Between the roll bearing in a welding robot's elbow and its forearm sits a hollow link that turns ±190°.

Datum: the bearing's face, on the roll axis.
- Bearing inner ring: 55 mm bore, eight M5 threads on a 65 mm circle.
- The elbow's front face, 148 mm across, stands at 20 mm. A lip seal for 110 mm lies between 6 and 18 mm; a bought wear sleeve is available for that shaft size.
- Forearm face at 240 mm: 55 mm bore, eight M6 screws on a 68 mm circle, the first 22.5° above level, a 5 mm dowel 55 mm right and 30 mm up.
- A 34 mm cable liner runs through the middle. Four leads of 4 to 6.5 mm pass beside it and need slack inside for the roll.
- The elbow's zero mark stands 81 mm to the right of the axis.
- Peak loads: 610 N m bending, 54 N m torque. Keep it light. 400 a year.

The leads decide the shape. They pass both ends in a 50 mm bore, but need room between to bow out as the joint rolls. That means a hollow wider than its mouths, which only a core can form, so the spool is an A356 sand casting in T6.

The neck is 108 mm across with a 7 mm wall. At 610 N m the plain tube sees 610,000/52,700 ≈ 12 MPa. A hollow ridge along its top adds room for the leads.

Both ends are turned, with 4 mm spigots for the bearing and forearm bores. The bearing screws sit deep inside, so eight 9.5 mm holes in the front wall let a driver through; the forearm's threads lie between them. The drum stops 2 mm short of the elbow's face. The seal runs on the pressed-on steel sleeve, because aluminium would wear. A small lug carries the zero mark.

Where the 50 mm bore meets the hollow, at both ends, a sharp edge would chafe the leads as the joint rolls. Both edges are rounded to 1.5 mm, which ends 1.25 mm short of the driver's holes.

CAD program (build123d, mm):

```python
"""Spool of the roll joint, J4. x runs forward along the roll axis, y to the left, z up; the bearing's face, the brief's datum, lies at x = 193."""

import math
from typing import NamedTuple
from build123d import *

POCKET_DRAFT = 2
LEAD_IN = 0.5  # chamfer at the mouth of every seat
C = -LEAD_IN  # the same chamfer, as a corner of a profile
SLIP, GRIP = 0.04, 0.02  # a spigot is so much under its bore, a pressed pin so much over
PITCH = {3: 0.5, 4: 0.7, 5: 0.8, 6: 1, 8: 1.25, 10: 1.5, 12: 1.75, 16: 2, 22: 1, 36: 1.5}
CLEARANCE = {3: 3.4, 4: 4.5, 5: 5.5, 6: 6.6, 8: 9, 10: 11, 12: 13.5, 16: 18}
CAP_HEAD = {3: 5.5, 4: 7, 5: 8.5, 6: 10, 8: 13, 10: 16, 12: 18}  # ISO 4762
DRILL_POINT = 0.18  # height of a 140 degree point, in diameters
CENTRE = [(0, 0)]


def polar(radius, angle, centre=(0, 0)):
    return centre[0] + radius * math.cos(math.radians(angle)), centre[1] + radius * math.sin(math.radians(angle))


def circle_of(count, diameter, start=0, centre=(0, 0)):
    return [polar(diameter / 2, start + 360 * k / count, centre) for k in range(count)]


def frame(u0, u1, v0, v1, radius=0):
    return [(u0, v0, radius), (u1, v0, radius), (u1, v1, radius), (u0, v1, radius)]


class Via(NamedTuple):
    """Between two corners of an outline: the side is an arc through this point."""

    u: float
    v: float


def outline(corners):
    """A sketch through corners (u, v, edge): a positive edge is a radius, a negative one a chamfer."""
    ends = [(k, c) for k, c in enumerate(corners) if not isinstance(c, Via)]
    with BuildSketch() as sketch:
        with BuildLine():
            for (k, a), (_, b) in zip(ends, ends[1:] + ends[:1]):
                via = corners[(k + 1) % len(corners)]
                if isinstance(via, Via):
                    ThreePointArc(a[:2], tuple(via), b[:2])
                else:
                    Line(a[:2], b[:2])
        make_face()
        for _, (u, v, *edge) in ends:
            if edge and edge[0]:
                corner = sketch.vertices().sort_by_distance((u, v, 0))[0]
                (fillet if edge[0] > 0 else chamfer)(corner, abs(edge[0]))
    return sketch.sketch


class Side(NamedTuple):
    """A face of a piece: its sketch plane, and whether it looks along that plane's normal (1) or against it (-1)."""

    plane: Plane
    way: int

    @property
    def normal(self):
        return self.plane.z_dir * self.way

    def at(self, u=0, v=0, lift=0):
        return Location(Plane(self.plane.from_local_coords((u, v, lift * self.way)), self.plane.x_dir, self.normal))


def up(z):
    return Side(Plane.XY.offset(z), 1)


def down(z):
    return Side(Plane.XY.offset(z), -1)


def right(y):
    return Side(Plane.XZ.offset(-y), 1)


def front(x):
    return Side(Plane.YZ.offset(x), 1)


def back(x):
    return Side(Plane.YZ.offset(x), -1)


def slab(corners, side, height, draft=0, edge=0):
    """An outline extruded out of a side, with draft and a rounded far edge."""
    with BuildPart() as body:
        extrude(outline(corners), amount=abs(height), taper=draft)
        if edge:
            fillet(body.faces().sort_by(Axis.Z)[-1].edges(), edge)
        if side.way * height < 0:
            mirror(about=Plane.XY, mode=Mode.REPLACE)
    return side.plane.location * body.part


def turned(profile, axis="Z", centre=(0, 0)):
    """A profile of (radius, place along the axis) revolved about an axis through centre."""
    plane, line, origin = {"X": (Plane.YX, Axis.X, (0, *centre)), "Y": (Plane.XY, Axis.Y, (centre[0], 0, centre[1])), "Z": (Plane.XZ, Axis.Z, (*centre, 0))}[axis]
    with BuildPart() as body:
        revolve(plane.location * outline(profile), axis=line)
    return Pos(origin) * body.part


class Holes(NamedTuple):
    """Like holes in a side. thread: tapped so deep, and d is the thread's size. sink: a counterbore (d, depth)."""

    side: Side
    spots: list
    d: float
    depth: float
    thread: float = 0
    sink: tuple = ()
    reamed: bool = False

    @property
    def core(self):
        return round(self.d - PITCH[self.d], 1) if self.thread else self.d

    def seats(self, lift=0):
        return [self.side.at(*spot, lift - (self.sink[1] if self.sink else 0)) for spot in self.spots]

    def cutters(self):
        steps = [s for s in (self.sink, (self.d, self.thread) if self.thread else (), (self.core, self.depth)) if s]
        levels = [0.5, *(-depth for _, depth in steps)]
        wall = [(d / 2, z) for k, (d, _) in enumerate(steps) for z in levels[k : k + 2]]
        tool = turned([(0, levels[0]), *wall, (0, -self.depth - (DRILL_POINT * self.core if self.core <= 25 else 0))])
        return [self.side.at(*spot) * tool for spot in self.spots]


def tapped(side, spots, size, thread):
    return Holes(side, spots, size, thread + math.ceil(2.5 * PITCH[size]), thread)


def clear(side, spots, size, through, sink=0):
    """Clearance holes for a screw of that size, with a counterbore so deep for its head."""
    return Holes(side, spots, CLEARANCE[size], through + 0.5, sink=(math.ceil(CAP_HEAD[size] + 0.6), sink) if sink else ())


def mark(side, spot=(0, 0)):
    """An origin mark: a drilled dot that stands opposite its mate across a joint when the axis is at zero."""
    return Holes(side, [spot], 2, 1.5)


class Recess(NamedTuple):
    """A round recess with a flat floor. A fit is finished to H7 and has a lead-in, unless a wider step leads into it."""

    side: Side
    d: float
    depth: float
    fit: bool = False
    spots: list = CENTRE
    stepped: bool = False

    def cutters(self):
        r = self.d / 2
        mouth = [(r + LEAD_IN, 0), (r, -LEAD_IN)] if self.fit and not self.stepped else [(r, 0)]
        tool = turned([(0, 0), *mouth, (r, -self.depth), (0, -self.depth)])
        return [self.side.at(*spot) * tool for spot in self.spots]


def machine(features):
    """Cuts named features from the piece that is being built."""
    for feature in features.values():
        add(feature.cutters(), mode=Mode.SUBTRACT)


DRUM_D = 148
DRUM_FRONT = 213
ROLL_BORE = 50
J4_BEARING, J4_BEARING_X = (55, 120, 15), 178  # crossed-roller bearing with mounting holes
J4_FRONT_SEAL = (110, 130, 12)
J4_INNER_SCREWS = circle_of(8, 65)
J4_MARK_Y, J4_MARK_LUG = -81, (16, 14)  # a lug on each side of the joint bears an origin mark
SPOOL_SEAT, SPOOL_BELL, SPOOL_STEP, SPOOL_FLARE, SPOOL_FLANGE, SPOOL_END = J4_BEARING_X + J4_BEARING[2], DRUM_FRONT + 2, 280, 385, 402, 433
SPOOL_NECK_R, SPOOL_WALL, SPOOL_SCREW_SEAT, SPOOL_SPIGOT = 54, 7, 210, 55
FOREARM_SCREWS, FOREARM_DOWEL = circle_of(8, 68, 22.5), [(-55, 30)]
SPOOL_SKIN = [(0, SPOOL_SEAT - 8), (58, SPOOL_SEAT - 8), (58, SPOOL_BELL - 5), (DRUM_D / 2, SPOOL_BELL - 2), (DRUM_D / 2, SPOOL_STEP, 4), (SPOOL_NECK_R, SPOOL_STEP + 8, 8), (SPOOL_NECK_R, SPOOL_FLARE, 14), (DRUM_D / 2, SPOOL_FLANGE, 8), (DRUM_D / 2, SPOOL_END + 8), (0, SPOOL_END + 8)]
SPOOL_ROOM = [(0, SPOOL_SEAT - 12), (22, SPOOL_SEAT - 12), (22, SPOOL_SCREW_SEAT + 2), (43, SPOOL_SCREW_SEAT + 2, 3), (43, SPOOL_BELL + 9, 3), (DRUM_D / 2 - SPOOL_WALL, SPOOL_BELL + 10, 6), (DRUM_D / 2 - SPOOL_WALL, SPOOL_STEP - 6, 4), (SPOOL_NECK_R - SPOOL_WALL, SPOOL_STEP + 1, 12), (SPOOL_NECK_R - SPOOL_WALL, SPOOL_FLARE + 4, 16), (DRUM_D / 2 - 10, SPOOL_FLANGE + 4, 4), (DRUM_D / 2 - 10, SPOOL_END - 19, 3), (22, SPOOL_END - 19), (22, SPOOL_END + 12), (0, SPOOL_END + 12)]
SPOOL_REAR = [(ROLL_BORE / 2, SPOOL_SEAT - 4, C), ((J4_BEARING[0] - SLIP) / 2, SPOOL_SEAT - 4, C), ((J4_BEARING[0] - SLIP) / 2, SPOOL_SEAT), (37.5, SPOOL_SEAT), (37.5, SPOOL_SEAT + 2), (J4_FRONT_SEAL[0] / 2, SPOOL_SEAT + 2, -1.5), (J4_FRONT_SEAL[0] / 2, SPOOL_BELL), (DRUM_D / 2 + 1, SPOOL_BELL)]
SPOOL_FRONT = [(DRUM_D / 2 + 1, SPOOL_END), ((SPOOL_SPIGOT - SLIP) / 2, SPOOL_END), ((SPOOL_SPIGOT - SLIP) / 2, SPOOL_END + 4, C), (ROLL_BORE / 2, SPOOL_END + 4, C)]
SPOOL_BACK_FACE = Recess(front(SPOOL_SCREW_SEAT + 3), 78, 3)
SPOOL_FEATURES = {
    "Bearing screws": clear(back(SPOOL_SEAT), J4_INNER_SCREWS, 5, SPOOL_SCREW_SEAT - SPOOL_SEAT + 2),
    "Ways for the driver": Holes(front(SPOOL_END), J4_INNER_SCREWS, 9.5, 20),
    "Forearm screws": tapped(front(SPOOL_END), FOREARM_SCREWS, 6, 13),
    "Dowel": Holes(front(SPOOL_END), FOREARM_DOWEL, 5 - GRIP, 9, reamed=True),
}
SPOOL_MARK = mark(right(J4_MARK_Y), (SPOOL_BELL + 7, 0))


def spool_ridge(inset):
    """The cable duct along the top of the neck."""
    foot, crest = SPOOL_NECK_R - 5 - inset, DRUM_D / 2 - 2 - inset
    return slab([(-foot, 21 - inset / 2), (foot, 21 - inset / 2), (17 - inset / 2, crest, 16 - inset), (inset / 2 - 17, crest, 16 - inset)], front(SPOOL_STEP - 12), SPOOL_FLANGE - SPOOL_STEP + 22)


def spool_lug():
    long, high = J4_MARK_LUG
    return [slab(frame(SPOOL_BELL + 2, SPOOL_BELL + 2 + long, J4_MARK_Y, -70, 2), side, high / 2, POCKET_DRAFT) for side in (up(0), down(0))]


def spool_skin():
    return turned(SPOOL_SKIN, "X") + spool_ridge(0)


def spool_room():
    return turned(SPOOL_ROOM, "X") + spool_ridge(SPOOL_WALL)


def lift(height):
    return Pos(0, 0, height)


with BuildPart() as spool:
    add(spool_skin())
    add(spool_room(), mode=Mode.SUBTRACT)
    add(turned(SPOOL_REAR + SPOOL_FRONT, "X"), mode=Mode.INTERSECT)
    add(spool_lug())
    machine({"Seat of the screw heads": SPOOL_BACK_FACE, **SPOOL_FEATURES, "J4 origin mark": SPOOL_MARK})
    # both edges of the bore in the hollow are rounded, for the leads bend over them
    bore_edges = [edge for edge in spool.edges().filter_by(GeomType.CIRCLE) if abs(edge.radius - ROLL_BORE / 2) < 0.01 and SPOOL_SCREW_SEAT - 1 < edge.arc_center.X < SPOOL_END - 18]
    fillet(bore_edges, 1.5)

result = spool.part
```
